This is the outer shell of a screw-in relief valve, 3,000 a year. Lengths run outward from the face of the valve body, which has an M18 × 1.5 thread 25 mm deep and a copper washer, 18 × 22 × 1.5.

At -36 the shell holds the relief's seat, which has a 12.04 mm spigot 4.5 mm long and a 14.5 mm collar. Pump pressure of 250 bar on the seat's 12 mm nose pushes it outward with 2.8 kN. Inside are a spring of 11.5 mm and a sealed guide of 11.9 mm, whose outer face moves between -4 and 0. The guide's 3.5 mm rod reaches 5.5 mm further out to an M8 × 30 adjusting screw with a 5.5 mm dog point.

That screw must stop at +1.5, and the guide must stay in if the screw is removed. An M8 lock nut, 13 mm across flats, bears on the outer end. Return oil at 25 bar surrounds the inner end.

Hexagon bar of 22 mm in free-cutting steel gives spanner flats without milling. Thread and bore are cut in one chucking, so they run true to each other, and the outside is painted.

A 12 mm bore takes spring, guide and the seat's spigot, which has 0.04 mm of interference. The tube is 16 mm outside, and the thrust gives 2.8 kN / 88 mm² = 32 MPa. At the mouth, widened to 13 mm to lead in the guide's O-ring, the seat's collar bears on a narrow ring: 2.8 kN / 32 mm² = 87 MPa.

The bore ends at 0 in a web 1.5 mm thick with a 3.7 mm hole. The guide's rod passes through it but the guide cannot, so it stays and still seals with the screw out. The dog point bottoms on the web's outer side, exactly at +1.5. Above it are 10.5 mm of full M8 thread.

CAD program (FreeCAD, mm):

```python
"""Relief housing."""

from math import cos, radians, sin, tan
import FreeCAD as App
import Part
from FreeCAD import Vector

M8 = (8, 1.25, 6.8)
M18 = (18, 1.5, 16.5)
WASHER_LAND = 1
RELIEF_W = 3
THREAD_DEPTH = 1
WASHER_T = 1.5
RING_LEAD = 30  # half angle of the cones that lead O-rings into their bores
HEX, HOUSING_HEX, HOUSING_TOP, TOP_D = 22, 11.5, 14, 13
HOUSING_END, HOUSING_THREAD, TUBE_D, MOUTH_D, SPRING_BORE, BORE_END = -36, -19.5, 16, 13, 12, 0
WEB_TOP, WEB_HOLE, ADJUSTER_TAP = 1.5, 3.7, 10.5  # the adjusting screw bottoms on this web at the highest setting


def spun(corners):
    """A round piece about Z, from the (radius, height) corners of its half section."""
    points = [Vector(r, 0, z) for r, z in corners]
    section = Part.Face(Part.makePolygon(points + points[:1]))
    return section.revolve(Vector(0, 0, 0), Vector(0, 0, 1), 360)


def lead(widening):
    """Length over which an O-ring's lead-in widens by so much in diameter."""
    return widening / 2 / tan(radians(RING_LEAD))


def stud(thread, shoulder, tip):
    """Corners of a male thread from its shoulder to its tip: land, relief groove, thread, chamfer."""
    r, root, way = thread[0] / 2, thread[0] / 2 - THREAD_DEPTH, 1 if tip > shoulder else -1
    land, start = shoulder + way * WASHER_LAND, shoulder + way * RELIEF_W
    return [(r, shoulder), (r, land), (root, land), (root, start), (r, start), (r, tip - way * THREAD_DEPTH), (root, tip)]


def bevel(flats, z, way):
    """The 30 degree chamfer on a hexagon's corners at the face z, running out along way."""
    return [(flats / 2 - 0.3, z), (flats / 2 + 2.3, z + way * 2.6 * tan(radians(30)))]


def hexagon(flats, z0, z1):
    """A length of hexagon bar, chamfered at both ends."""
    r = flats / 2 / cos(radians(30))
    points = [Vector(r * cos(radians(a)), r * sin(radians(a)), z0) for a in range(0, 360, 60)]
    bar = Part.Face(Part.makePolygon(points + points[:1])).extrude(Vector(0, 0, z1 - z0))
    return bar.common(spun([(0, z0), *bevel(flats, z0, 1), *bevel(flats, z1, -1)[::-1], (0, z1)]))


def bore(diameter, z0, z1):
    """A round cutter about Z, from z0 up to z1."""
    return Part.makeCylinder(diameter / 2, z1 - z0, Vector(0, 0, z0))


HOUSING_TUBE = [*stud(M18, WASHER_T, HOUSING_THREAD), (TUBE_D / 2, HOUSING_END)]

housing = hexagon(HEX, WASHER_T, HOUSING_HEX)
housing = housing.fuse(spun([(0, WASHER_T), *HOUSING_TUBE, (0, HOUSING_END)]))
housing = housing.fuse(
    spun([(0, HOUSING_HEX), bevel(HEX, HOUSING_HEX, -1)[0], (TOP_D / 2, HOUSING_TOP), (0, HOUSING_TOP)])
)
housing = housing.removeSplitter()

for cutter in (
    bore(SPRING_BORE, HOUSING_END, BORE_END),
    Part.makeCone(MOUTH_D / 2, 0, lead(MOUTH_D), Vector(0, 0, HOUSING_END)),
    bore(M8[0], HOUSING_TOP - ADJUSTER_TAP, HOUSING_TOP),
    bore(M8[2], WEB_TOP, HOUSING_TOP),
    bore(WEB_HOLE, HOUSING_END, HOUSING_TOP),
):
    housing = housing.cut(cutter)

result = housing.removeSplitter()
Part.show(result)
```
